The column of a camera gimbal is milled as an open trough and needs closing, so that it doesn't twist under the 2.1 N m that the pan motor can send through it. The column is 48 mm wide and 31 mm deep, with 3 mm sides and a 2.5 mm front. Measured along it from the roll motor's axis, the trough runs from 52 to 164 mm, crossed by three 7 mm webs at 78.25, 108 and 137.75 mm, and a recess round it runs from 42.5 to 173.5 mm. It is 45 mm wide and 2 mm deep, with 5.5 mm corners. M3 threads stand 17.5 mm to each side of the middle at 48.5, 78.25, 108, 137.75 and 167.5 mm. Four more, 10.5 mm to each side at 78.25 and 167.5 mm, hold an outer cover whose screws pass through. Leads lie flat on the outside. 150 a year.

Closing the trough is worth more than any thicker wall. By the thin-wall formulas the open section has about 750 mm⁴ against twist; closed with 2 mm of metal it has 4 × 1,294² / 59.7 = 112,000 mm⁴.

The part is a flat plate, 2 mm thick to fill the recess, 130.6 x 44.6 mm, with 0.2 mm of gap all round. The screws carry the shear across that gap, so there are ten of them, over both ends and every web. They are countersunk, because the leads lie on top. Four plain 3.4 mm holes let the cover's screws through.

A printed nylon lid would be far softer in shear. Sheet 5052-H32 is cheap and cut by laser; the holes are drilled and countersunk in a second step.

The part in build123d (millimetres):

```python
"""Column plate."""

import math
from typing import NamedTuple
from build123d import *

DOWN = (0, 0, -1)
SIDES = (-1, 1)
ON = (Align.CENTER, Align.CENTER, Align.MIN)
UNC = 9.525  # 3/8-16 UNC tripod thread, ISO 1222
PITCH = {2: 0.4, 3: 0.5, 4: 0.7, 5: 0.8, 6: 1, UNC: 1.5875, 12: 1, 25: 1}
CLEARANCE = {2: 2.4, 3: 3.4, 4: 4.5, 5: 5.5, UNC: 10}
COUNTERBORE = {3: 6, 4: 8, 5: 10}
DRILL_POINT = 140


class Holes(NamedTuple):
    """Like holes that enter at places and run along way. sink: a countersink's diameter; seat: a counterbore's diameter and depth."""
    kind: str
    d: float
    places: list
    way: tuple
    depth: float
    through: bool = False
    sink: float = 0
    seat: tuple = ()


def clear(m, places, way, depth, sunk=False, seat=0):
    return Holes("drilled", CLEARANCE[m], places, way, depth, True, 2.24 * m * sunk, (COUNTERBORE[m], seat) if seat else ())


def level(points, z):
    return [(x, y, z) for x, y in points]


HOUSING_L = 31
LINK_GAP = 4
PAN_Z = 166
ROLL_Z = 370
WEB = 7
BAY_CORNER = 5.5
CLOSING_T, CLOSING_GAP = 2, 0.2  # the plates that close pan arm and column into boxes
PAN_ARM_T = 16
REBATE = 1
COLUMN_L = ROLL_Z - (PAN_Z + LINK_GAP + PAN_ARM_T - REBATE)
COLUMN_BAYS, COLUMN_SEAT = (52, COLUMN_L - 21, 42, 4, HOUSING_L - 2.5), (42.5, COLUMN_L - 11.5, 45)


def webs(bays):
    """Where the cross webs stand between the bays of an arm."""
    start, end, width, count, depth = bays
    return [start - WEB / 2 + (end - start + WEB) * k / count for k in range(1, count)]


def walls(bays):
    """The webs, and the two ends."""
    return [bays[0] - WEB / 2, *webs(bays), bays[1] + WEB / 2]


def closing_holes(screws):
    return [clear(3, level(screws, CLOSING_T), DOWN, CLOSING_T, sunk=True)]


COLUMN_PLATE_SCREWS = [(x, a * 17.5) for x in walls(COLUMN_BAYS) for a in SIDES]
COLUMN_COVER_SCREWS = [(x, a * 10.5) for x in walls(COLUMN_BAYS)[1::3] for a in SIDES]


def panel(length, width, corner, at=(0, 0)):
    with BuildSketch() as sketch:
        with Locations(at):
            if corner:
                RectangleRounded(length, width, corner)
            else:
                Rectangle(length, width)
    return sketch.sketch


def strip(start, end, width, corner=0):
    return panel(end - start, width, corner, ((start + end) / 2, 0))


def pad(sketch, start, end, plane=Plane.XY, mode=Mode.ADD):
    extrude(plane.offset(start) * sketch, end - start, dir=plane.z_dir, mode=mode)


def drill(sets):
    for holes in sets:
        core, reach = holes.d, holes.depth
        if holes.kind == "tapped":
            core, reach = holes.d - PITCH[holes.d], holes.depth + 2 * PITCH[holes.d]
        if holes.kind == "reamed":
            core, reach = round(holes.d - 0.2, 1), holes.depth + 0.7
        with Locations(*[Plane(place, z_dir=holes.way) for place in holes.places]):
            Cylinder(holes.d / 2, holes.depth, align=ON, mode=Mode.SUBTRACT)
            if holes.seat:
                Cylinder(holes.seat[0] / 2, holes.seat[1], align=ON, mode=Mode.SUBTRACT)
            if holes.sink:
                Cone(holes.sink / 2, holes.d / 2 - 0.1, (holes.sink - holes.d) / 2 + 0.1, align=ON, mode=Mode.SUBTRACT)
            if not holes.through and holes.kind in ("drilled", "tapped", "reamed"):
                Cylinder(core / 2, reach, align=ON, mode=Mode.SUBTRACT)
                with Locations((0, 0, reach)):
                    Cone(core / 2, 0, core / 2 / math.tan(math.radians(DRILL_POINT / 2)), align=ON, mode=Mode.SUBTRACT)


def seat_outline(seat, gap=0):
    start, end, width = seat
    return strip(start + gap, end - gap, width - 2 * gap, BAY_CORNER - gap)


COLUMN_PLATE_HOLES = [clear(3, level(COLUMN_COVER_SCREWS, CLOSING_T), DOWN, CLOSING_T)]
outline = seat_outline(COLUMN_SEAT, CLOSING_GAP)
screws = COLUMN_PLATE_SCREWS
others = COLUMN_PLATE_HOLES

with BuildPart() as plate:
    pad(outline, 0, CLOSING_T)
    drill([*closing_holes(screws), *others])

result = plate.part
```
